Nine pistons pump oil in a turning barrel at up to 1,750 r/min. Each ends in a ball held by a sliding shoe, which tilts up to 15 degrees. Lengths count from the middle of the ball's travel, positive out of the barrel.

Requirements:
- Cylinder: honed bore of 17 mm in ductile iron, mouth at −12 mm, floor at −58.5 mm.
- Ball centre moves from −9.0 to +9.0 mm.
- Shoe: socket radius 6.02 mm, with a lip that reaches 3 mm past the ball's centre toward the piston and is 12.8 mm across there.
- Feed the shoe with oil from the cylinder.
- Load at 210 bar: 4.77 kN along the axis and 1.28 kN sideways at the ball's centre.
- Mineral oil, up to 60 °C.
- Keep the moving mass low.
- 13,500 a year.

The ball and the sliding surface need hardness, while the neck needs a tough core. That points to 16MnCr5, turned with grinding stock, case-hardened and ground.

The body is 16.98 mm across, for 0.02 mm of clearance. It reaches 48 mm behind the ball's centre. At the inner end it stops 1.5 mm short of the cylinder floor; at the outer end 27 mm is still inside.

The ball has a radius of 6 mm. Its neck is 7.2 mm thick, which lets the shoe's lip tilt 15 degrees. With the oil hole taken off, the neck sees 4,770 / 35.8 = 133 MPa in compression and 1,280 x 6.1 / 36 = 217 MPa in bending, together 350 MPa. This is the piston's weakest section.

A 10 mm bore, 30 mm deep, lightens the body and leaves walls of 3.5 mm. From there a 2.5 mm hole takes oil through the ball to the shoe.

The part in CadQuery (millimetres):

```python
"""Piston."""

import math
import cadquery as cq

PISTON_D = 17
PISTON_L = 48
PISTON_PLAY = 0.02
BALL_R = 6
NECK_R = 3.6
OIL_HOLE = 2.5
PISTON_HOLLOW, HOLLOW_DEPTH = 10, 30


def polar(radius, angle):
    return radius * math.cos(math.radians(angle)), radius * math.sin(math.radians(angle))


def on_ball(radius, z):
    return math.sqrt(radius**2 - z**2), z


# From the open end to the ball's crown; the ball's centre is the origin.
outer = (PISTON_D - PISTON_PLAY) / 2
side, under = polar(BALL_R, -45)
crown = BALL_R - 0.4
r, floor = PISTON_HOLLOW / 2, HOLLOW_DEPTH - PISTON_L

piston = (
    cq.Workplane("XZ")
    .moveTo(0, floor + r / math.tan(math.radians(70)))
    .lineTo(r, floor)
    .lineTo(r, -PISTON_L)
    .lineTo(outer - 0.5, -PISTON_L)
    .lineTo(outer, 0.5 - PISTON_L)
    .lineTo(outer, -11)
    .lineTo(outer - 3.5, -7.5)
    .lineTo(NECK_R, -6.1)
    .lineTo(NECK_R, under - side + NECK_R)
    .lineTo(side, under)
    .threePointArc((BALL_R, 0), on_ball(BALL_R, crown))
    .lineTo(0, crown)
    .close()
    .revolve(360, (0, 0), (0, 1))
    .faces(">Z")
    .workplane(origin=(0, 0, 0))
    .hole(OIL_HOLE, PISTON_L)
)

result = piston
```
